- Carries a UV-C lamp's socket and, below it, a motion sensor, on the flat floor of a mast's mirror.
- Datum: the mirror's floor, level with the socket's underside; x outward, z up.
- Mirror floor: flat over 18.2 mm width, 4 mm thick aluminium. Its flanks rise at 45° and reach x = 12.3 mm at 33 mm to each side.
- Socket: 26 mm across and 30 mm high, with the lamp's equally wide base on top; axis at x = 18; M3 screws 36 mm apart across; leads leave through an 11.4 mm pilot.
- Sensor: back at x = 37, front at x = 60, centre z = -20; screws 54 mm apart across; a 17 mm collar passes backward at z = -34.
- Leads leave the mirror at z = -18 and -34 through 14 mm grommets. The rear mirror also has an M4 earth screw, whose button head lies at z = -49.
- Below z = -61 nothing may stand out over 5 mm, and nothing may go below -80, as a lid lifts past.
- Load: 50 N by hand on socket or sensor.
- Strong UV-C and disinfectant. 1,600 a year.

Plastic would age this close to the lamp, so this is 2 mm 304 sheet, laser-cut and bent four times into a hat. The shelf takes the socket and the face takes the sensor. One leg goes up and one down, which leaves the mirror open between them for both grommets.

The legs are 18 mm wide to lie on the mirror's flat. Each has one M4 screw, at z = 37 and -72. The lower leg and its screw head stand out only 4.2 mm, so the lid can pass.

The weak place is the upper leg. A 50 N push down on the sensor's front makes 3,000 N mm, which pulls the leg's foot outward with about 52 N, as the middles of the two shelves are 58 mm apart. A 50 N pull outward at the socket's top is worse: it acts 89 mm above the lower shelf's middle, and pulls the foot with about 77 N. Were the foot free to turn, the 33 mm up to the screw's head would make that 2,540 N mm on 12 mm³, or about 210 MPa, just over the yield of 205 MPa. But the shelf holds the foot square, which halves the bending to about 105 MPa, so the leg holds.

From its 18 mm root the shelf widens to 66 mm. Its corners end about 0.5 mm from the mirror's flanks, so a sideways knock on the sensor is stopped there.

The part in CadQuery (millimetres):

```python
"""Lamp bracket. A hat screwed to a mirror's floor by both legs: its shelf carries the lamp socket, its face the sensor. x points outward."""

import cadquery as cq

CLEAR = {3: 3.4, 4: 4.5, 5: 5.5, 6: 6.6, 8: 9}  # clearance holes for metric screws
MIRROR_FLOOR = 32
LAMP_R = 50
LAMP_Z = 280
SOCKET_H = 30
SOCKET_SCREWS = 36
SOCKET_HOLE = 12
SHELF_Z = LAMP_Z - SOCKET_H
LAMP_OUT = LAMP_R - MIRROR_FLOOR
SHELF_T, BACK_LEG_W, BRACKET_RISE, BRACKET_DROP, BRACKET_LOW_LEG, BRACKET_FACE_W = 2, 18, 45, 60, 20, 66
BRACKET_SCREW_Z = (37, -72)
SENSOR_R = 69
SENSOR_Z = 230
SENSOR_SCREWS = 54
SENSOR_PLUG_Y = -14
SENSOR_COLLAR_HOLE = 17.6

SHELF_RUN = SENSOR_R - MIRROR_FLOOR - 4 * SHELF_T
SHELF_TAPER = (5, 13)  # the shelf widens between these distances from the mast; its corners stop on the mirror's flanks under a knock
FACE_TAPER = (30, BRACKET_DROP - 2 * SHELF_T)  # the face narrows to the legs' width between these depths

out, wide, slim, low = SENSOR_R - MIRROR_FLOOR, BRACKET_FACE_W / 2, BACK_LEG_W / 2, BRACKET_DROP + BRACKET_LOW_LEG
inner, outer = SHELF_T, 2 * SHELF_T  # bend radii

bracket = (
    cq.Workplane("XZ")
    .moveTo(0, BRACKET_RISE)
    .vLine(SHELF_T - BRACKET_RISE)
    .tangentArcPoint((outer, -outer))
    .hLine(SHELF_RUN)
    .tangentArcPoint((inner, -inner))
    .vLine(4 * SHELF_T - BRACKET_DROP)
    .tangentArcPoint((-inner, -inner))
    .hLine(-SHELF_RUN)
    .tangentArcPoint((-outer, -outer))
    .vLine(SHELF_T - BRACKET_LOW_LEG)
    .hLine(SHELF_T)
    .vLine(BRACKET_LOW_LEG - SHELF_T)
    .tangentArcPoint((inner, inner))
    .hLine(SHELF_RUN)
    .tangentArcPoint((outer, outer))
    .vLine(BRACKET_DROP - 4 * SHELF_T)
    .tangentArcPoint((-outer, outer))
    .hLine(-SHELF_RUN)
    .tangentArcPoint((-inner, inner))
    .vLine(BRACKET_RISE - SHELF_T)
    .close()
    .extrude(wide, both=True)
)

plan = (
    cq.Workplane("XY")
    .polyline([
        (0, -slim), (SHELF_TAPER[0], -slim), (SHELF_TAPER[1], -wide), (out, -wide),
        (out, wide), (SHELF_TAPER[1], wide), (SHELF_TAPER[0], slim), (0, slim),
    ])
    .close()
    .extrude(low, both=True)
)
flank = (
    cq.Workplane("YZ")
    .polyline([(wide, -FACE_TAPER[0]), (slim, -FACE_TAPER[1]), (slim, -low), (wide, -low)])
    .close()
    .extrude(out)
)
bracket = bracket.intersect(plan).cut(flank).cut(flank.mirror("XZ"))

# sensor
bracket = (
    bracket.copyWorkplane(cq.Workplane("YZ", origin=(out, 0, SENSOR_Z - SHELF_Z)))
    .rarray(1, SENSOR_SCREWS, 1, 1)
    .pushPoints([(-SENSOR_SCREWS / 2, 0), (SENSOR_SCREWS / 2, 0)])
    .hole(CLEAR[3], SHELF_T)
    .pushPoints([(0, SENSOR_PLUG_Y)])
    .hole(SENSOR_COLLAR_HOLE, SHELF_T)
) if False else (
    bracket.copyWorkplane(cq.Workplane("YZ", origin=(out, 0, SENSOR_Z - SHELF_Z)))
    .pushPoints([(-SENSOR_SCREWS / 2, 0), (SENSOR_SCREWS / 2, 0)])
    .hole(CLEAR[3], SHELF_T)
    .pushPoints([(0, SENSOR_PLUG_Y)])
    .hole(SENSOR_COLLAR_HOLE, SHELF_T)
)

# legs
bracket = (
    bracket.copyWorkplane(cq.Workplane("YZ", origin=(SHELF_T, 0, 0)))
    .pushPoints([(0, z) for z in BRACKET_SCREW_Z])
    .hole(CLEAR[4], SHELF_T)
)

# lamp socket
bracket = (
    bracket.copyWorkplane(cq.Workplane("XY", origin=(LAMP_OUT, 0, 0)))
    .pushPoints([(0, 0)])
    .hole(SOCKET_HOLE, SHELF_T)
    .pushPoints([(0, -SOCKET_SCREWS / 2), (0, SOCKET_SCREWS / 2)])
    .hole(CLEAR[3], SHELF_T)
)

result = bracket
```
